The lower edge of a truck's ABS front cover has no screws. Two pegs on its inside hold it, and a mechanic pulls it off by hand for service.

What the peg meets, measured from the cover's inner face:
- a rubber grommet, bore 14 mm, whose near lip starts at 14 mm and far lip ends at 26 mm;
- free space behind the grommet for at least 30 mm.

What it must do:
- stay on the cover for good, with nothing showing outside;
- find the bore easily, hold against rattling, and let go at a hand's pull, many times over;
- keep the cover at its distance from the grommet.

Indoors, with dust and splashes. 300 a year.

ABS is the cover's own material, so the peg can be glued to its inside and nothing shows. At 300 a year a small round part is turned from rod, with no mould.

The foot is 25 mm across, which gives about 490 mm² of glue area, and 14 mm long, so that its shoulder rests on the grommet's lip and sets the cover's distance. A 13.8 mm neck fits the 14 mm bore, with 0.1 mm a side, for the 12 mm between the lips.

Behind the far lip a bead of 14.4 mm catches. It is only 0.2 mm a side larger than the bore, so the rubber gives way to a hand's pull and the peg isn't strained. From the bead the end tapers to 11 mm over 5 mm, which leads it into the bore. The whole peg is 33 mm long and ends 7 mm behind the grommet.

The part in CadQuery (millimetres):

```python
"""Cover peg. Its bead passes the grommet's bore with a hand's pull, and catches behind it."""

import cadquery as cq

# (diameter, z) points, revolved about z
profile = [(0, 0), (25, 0), (25, 14), (13.8, 14), (13.8, 26), (14.4, 26), (14.4, 28), (11, 33), (0, 33)]

result = (
    cq.Workplane("XZ")
    .polyline([(d / 2, z) for d, z in profile])
    .close()
    .revolve(360, (0, 0, 0), (0, 1, 0))
)
```
